This is the conductor of a small four-pole induction motor's rotor: bars through the core, joined at both ends.
- Core: stacked electrical steel, 43.6 diameter when finished and 50 long, with a 14.5 bore for the shaft.
- It has 18 closed, pear-shaped slots, 1.7 wide at a radius of 13.4 and 3.7 wide at 19.6, with round ends. The conductor must fill them completely.
- Beyond the core the shaft is up to 15 in diameter. The coil heads round the rotor have a bore of 45.6, and there is 10 mm of free length at each end.
- About 35 W at the shaft, at about 1,300 rpm; it must also stand a stalled start.
- It has to stay tight in the core through heating and cooling.
- 4,000 a year.

Bars pushed in and brazed would mean 36 joints a rotor. Casting the cage straight into the core fills the slots, joins everything and locks it in place in one shot, so I die cast it with the core as an insert.

A380 casts easily but conducts less than half as well as pure aluminium, so the metal has to be generous. Each bar has about 23 mm². The end rings run from 24 to 43 mm in diameter and are 7 high, about 64 mm² in section. With 18 bars and four poles a ring carries 1.46 times a bar's current, so its current density is only about half that of the bars.

The ring's bore of 24 just covers the inner ends of the slots, at 25.1 across, and stays clear of the shaft. Its outside of 43 lies within the core's 43.6, so the core can be ground without touching it. Both faces of the ring taper slightly to leave the die.

The part in build123d (millimetres):

```python
"""Cage."""

from math import sqrt
from build123d import *

STATOR_BORE = 44
CORE_L = 50
BARS, BAR_ENDS, CAGE_RING, CAGE_BORE = 18, ((13.4, 1.7), (19.6, 3.7)), 7, 24  # radius and width; sized for A380's resistance, under a thin bridge


def turned(profile):
    """A solid of revolution about Z through (r, z) points."""
    with BuildPart() as body:
        with BuildSketch(Plane.XZ):
            Polygon(*profile, align=None)
        revolve(axis=Axis.Z)
    return body.part


def rotor_slots():
    """Pear-shaped, between parallel-sided teeth."""
    (a, narrow), (b, wide) = BAR_ENDS
    lean = (wide - narrow) / 2 / (b - a)
    flank = [(r - lean * d / 2, sqrt(1 - lean**2) * d / 2) for r, d in BAR_ENDS]
    with BuildSketch() as slot:
        with BuildLine():
            sides = [Line(*[(x, way * y) for x, y in flank]) for way in (-1, 1)]
            ThreePointArc(sides[0] @ 1, (b + wide / 2, 0), sides[1] @ 1)
            ThreePointArc(sides[1] @ 0, (a - narrow / 2, 0), sides[0] @ 0)
        make_face()
    with BuildSketch() as slots:
        with PolarLocations(0, BARS):
            add(slot.sketch)
    return slots.sketch


outer, inner = STATOR_BORE / 2 - 0.5, CAGE_BORE / 2
with BuildPart() as cage:
    add(turned([(inner, 0), (outer, 0), (outer - 0.3, -CAGE_RING), (inner + 0.5, -CAGE_RING)]))
    mirror(about=Plane.XY.offset(CORE_L / 2))
    extrude(rotor_slots(), CORE_L, (0, 0, 1))

result = cage.part
```
